The 60 mm pins of a bucket linkage are fixed in pairs of 25 mm plates, and the plates alone are too thin to hold them. Design the seat for the head end of each pin; there are four such places on a machine, so 160 a year.

From the centre plane, the plate's outer face is at 160 mm, and the pin's head bears there. The turning boss inside ends at 118 mm. A 1.5 mm shim goes between boss and seat, with about 0.5 mm of play. The pin measures 59.8 mm. The most heavily loaded pin carries 190 kN, half of it at each end, with shocks from digging. Plate and seat are welded together, and opposite seats must line up afterwards.

The gap sets the length: from the plate's outer face at 160 mm in to 120 mm, so 40 mm. That leaves 2 mm for the shim and play. The pin then bears at 95,000 / (60 × 40) = 40 MPa. In the bare 25 mm plate it would be 62 MPa.

The seat is a plain sleeve turned from heavy S355 tube, 95.25 mm outside, which welds readily to structural plate. It goes in with the tube's 54 mm bore. After welding, 3 mm a side is bored out in line with the opposite seat, which takes up the distortion.

The finished wall is 17.6 mm. Every edge has a 1 mm chamfer, so the pin enters easily and the pin's head sits flat. Nothing on it is handed, so one piece serves all four places.

CAD program (CadQuery, mm):

```python
"""Seat 60, as bored after welding. z = 0 is its inner end, 120 mm from the centre plane; z = 40 is level with the plate's outer face."""

import cadquery as cq

PIN_SIZES = {80: (90, 114.3, 102, 120), 70: (80, 114.3, 92, 110), 60: (68, 95.25, 82, 100), 50: (58, 82.55, 72, 90)}
LEAD_IN = 1
SEAT_L = 40


def sleeve(outside, length, bore):
    """Chamfered at each mouth."""
    return (
        cq.Workplane("XY")
        .circle(outside / 2)
        .circle(bore / 2)
        .extrude(length)
        .faces("|Z")
        .edges()
        .chamfer(LEAD_IN)
    )


pin = 60
length = SEAT_L

result = sleeve(PIN_SIZES[pin][1], length, pin)
```
